A grain probe hangs from a boom's head on two short, separate pivots, one each side. This is the pivot.

- Datum: the outer face of the head's steel cheek, 15 mm thick.
- A hose passes close to the cheek's inner face, so nothing may stick out there.
- Outside the cheek come 2 mm of shim space, then a bronze bush in the probe's yoke: bore about 25.2 mm, from 2 to 15 mm out.
- The yoke must not slip off outward, but needs about 2 mm of freedom.
- Load: up to 7.7 kN across each pivot, when the boom slews with the probe's mouth caught: 360 N sideways, 2.4 m below two bushes that stand 112 mm apart. A pull upward on a caught probe gives 1.95 kN. The probe swings slowly, up to 50° each way.
- It must come out with hand tools from outside.
- Rain, dust, -25 to 50 °C; 80 a year.

Access is from outside only and the hose forbids a nut inside, so the pivot screws into the cheek itself. It is a shoulder pin, turned from 42CrMo4 and zinc plated.

The journal is 24.95 mm in diameter and 17 mm long: 15 mm to the bush's outer end plus the 2 mm of freedom. Its shoulder is drawn tight against the cheek, so the joint can't clamp the yoke. The thread is M16 × 1.5. With its relief it goes 14.5 mm into the 15 mm cheek and ends 0.5 mm below the inner face.

The thread relief, 13.7 mm in diameter, is the weakest section. With the load at the bush's outer end, 18 mm from the relief's far end, 7.7 kN bends it with 139 N m, or about 550 MPa, if the shoulder gives no support. Normalised C45 yields at about 305 MPa and could bend or break there. So the pin is made of 42CrMo4, quenched and tempered to a yield point of at least 650 MPa. Its tensile strength, 900 to 1100 MPa, lets it be zinc plated as 10.9 bolts are.

The pin is tightened with 150 N m, which presses the shoulder on with some 45 kN. So short a joint may lose 10 kN as it settles, and about 26 kN keep the shoulder shut under this load. The tightening stresses the relief to about 400 MPa, which C45 wouldn't bear either. Paint under the shoulder would creep and let this force go, so the cheek's designer is asked to keep a circle of 26 mm round the thread bare.

A 40 mm head, 6 mm thick, keeps the yoke on. Two flats 36 mm apart take a spanner, and thread lock stops the swinging from undoing it.

The model, in build123d:

```python
"""Probe pin. A shoulder pin, drawn tight against the head cheek with thread lock. It ends inside the cheek, clear of the sample hose.

Its origin is under the pin's head, 17 mm outside the cheek's outer face; z points outward.

Steel 42CrMo4, quenched and tempered, yield point at least 650 MPa; tightened with 150 N m on a bare seat.
"""

from build123d import *

LEAD_IN = 0.5
PIN_PLAY = 0.05
PIN_HEAD_T = 6
SHIM_ROOM = 2
YOKE_T = 10
YOKE_FLANGE_T = 3
PROBE_PIN = 25
PROBE_HEAD = 40
PROBE_FLATS = 36
PROBE_THREAD = 16
PROBE_THREAD_L = 14.5
PROBE_RELIEF = 3
PROBE_RELIEF_D = 13.7
PROBE_JOURNAL = YOKE_FLANGE_T + YOKE_T + 2 * SHIM_ROOM
PROBE_PIN_L = PROBE_JOURNAL + PROBE_THREAD_L
CUT = Mode.SUBTRACT


def turned(profile):
    """A body of revolution about z from its half section (radius, z)."""
    with BuildPart() as part:
        with BuildSketch(Plane.XZ):
            Polygon(*profile, align=None)
        revolve(axis=Axis.Z)
    return part.part


def tube(d, wall, length):
    with BuildPart() as part:
        with BuildSketch():
            Circle(d / 2)
            Circle(d / 2 - wall, mode=CUT)
        extrude(amount=length)
    return part.part


def probe_pin_profile():
    r = (PROBE_PIN - PIN_PLAY) / 2
    return [(PROBE_RELIEF_D / 2, -PROBE_PIN_L), (PROBE_THREAD / 2, 1.2 - PROBE_PIN_L), (PROBE_THREAD / 2, -PROBE_JOURNAL),
            (r - LEAD_IN, -PROBE_JOURNAL), (r, LEAD_IN - PROBE_JOURNAL), (r, 0), (PROBE_HEAD / 2, 0), (PROBE_HEAD / 2, PIN_HEAD_T - 1), (PROBE_HEAD / 2 - 1, PIN_HEAD_T)]


with BuildPart() as part:
    add(turned([(0, -PROBE_PIN_L), *probe_pin_profile(), (0, PIN_HEAD_T)]))
    with Locations((0, 0, -PROBE_JOURNAL - PROBE_RELIEF)):
        add(tube(PROBE_PIN, (PROBE_PIN - PROBE_RELIEF_D) / 2, PROBE_RELIEF), mode=CUT)
    Box(PROBE_FLATS, 2 * PROBE_HEAD, 4 * PROBE_PIN_L, mode=Mode.INTERSECT)  # spanner flats

result = part.part
```
